Job: to hold one long edge of a washable filter against the back of a grille cover in an air shower, so that it can be taken out by hand. A second rail holds the opposite edge.

- The filter lies flat on the cover. It is 625 x 255 x 10 mm, and its own frame covers the outer 12 mm of its face.
- Two M4 studs stand on the cover, 400 mm apart, 143.5 mm from the filter's middle line. Wing nuts, 20 mm across the wings, go on them.
- Further studs stop the filter endways, 315 mm from the middle.
- The air pulls the filter off the cover with about 6.4 N, half of it on each rail.
- Room: up to 200 mm from the filter's middle line.
- Damp monthly, when the filter goes back after washing.
- 1600 a year.

With only 3.2 N on it, the rail's shape follows from hands and clearances. A Z section does the job: a foot on the cover, a web along the filter's edge and a lip over its face.

The web stands 16 mm from the studs, right at the filter's edge, and is as high as the filter is thick. A wing nut sweeps a radius of 10 mm, so it turns 5 mm clear of the web. The lip reaches 11 mm over the filter. It stays on the 12 mm frame and shades no fleece.

The rail is 600 mm long, nearly the whole edge of the filter. Two 4.5 mm holes drop over the M4 studs.

I fold it from 1 mm stainless 304, laser cut. The sheet is stiff enough by far, and it needs no coating that a wet filter could get under or a wing nut could scrape off.

The model, in build123d:

```python
"""Prefilter rail. Holds a prefilter of 625 x 255 x 10 behind the grille.

The origin lies on the cover's back, midway between the rail's two studs. The filter's middle line is at y = -143.5, and z points away from the cover.
"""

import math
from build123d import *

T_SKIN = 1
CLEAR = {3: 3.4, 4: 4.5, 5: 5.5, 6: 6.6, 8: 9}
PRE_H = 255
PRE_D = 10
RAIL_STUDS = (400, PRE_H + 32)
PRE_RAIL_L = 600
PRE_RAIL_LIP = 11
PRE_RAIL_FOOT = 8


def pair(pitch, at=(0, 0)):
    return [(at[0] + i * pitch / 2, at[1]) for i in (-1, 1)]


def strip(start, heading, steps, t):
    """Section of a sheet that lies to the left of a line. A step is a length, or a bend (degrees to the left, inside radius)."""
    at, way = Vector(*start), Vector(1, 0).rotate(Axis.Z, heading)
    sides = [at, at + way.rotate(Axis.Z, 90) * t]
    edges = [Edge.make_line(*sides)]
    for step in steps:
        if isinstance(step, tuple):
            angle, radius = step
            centre = sides[0] + way.rotate(Axis.Z, 90) * (radius + t if angle > 0 else -radius)
            arcs = [[centre + (p - centre).rotate(Axis.Z, angle * k) for k in (0, 0.5, 1)] for p in sides]
            edges += [Edge.make_three_point_arc(*arc) for arc in arcs]
            sides, way = [arc[2] for arc in arcs], way.rotate(Axis.Z, angle)
        else:
            edges += [Edge.make_line(p, p + way * step) for p in sides]
            sides = [p + way * step for p in sides]
    return Face(Wire.combine(edges + [Edge.make_line(*sides)])[0])


def folded(points, t):
    """The same through corner points; the inside radius is one thickness, or a corner's third number."""
    legs = [Vector(*b[:2]) - Vector(*a[:2]) for a, b in zip(points, points[1:])]
    headings = [math.degrees(math.atan2(leg.Y, leg.X)) for leg in legs]
    steps = [legs[0].length]
    for corner, leg, before, after in zip(points[1:], legs[1:], headings, headings[1:]):
        angle, radius = (after - before + 180) % 360 - 180, corner[2] if len(corner) > 2 else t
        setback = (radius + t * (angle > 0)) * math.tan(math.radians(abs(angle) / 2))
        steps[-1] -= setback
        steps += [(angle, radius), leg.length - setback]
    return strip(points[0], headings[0], steps, t)


def run(section, plane, length, both=True):
    """Extrudes a section, about its plane or from it."""
    with BuildSketch(plane) as profile:
        add(section)
    extrude(profile.sketch, amount=length / 2 if both else length, both=both)


def holes(points, d, plane=Plane.XY, reach=5):
    """Holes that reach so far to each side of a plane."""
    with Locations(plane), Locations(*points):
        Cylinder(d / 2, 2 * reach, mode=Mode.SUBTRACT)


web = (PRE_H - RAIL_STUDS[1]) / 2
with BuildPart() as part:
    run(folded([(web - PRE_RAIL_LIP, PRE_D), (web, PRE_D), (web, 0), (PRE_RAIL_FOOT, 0)], T_SKIN), Plane.YZ, PRE_RAIL_L)
    holes(pair(RAIL_STUDS[0]), CLEAR[4])

result = part.part
```
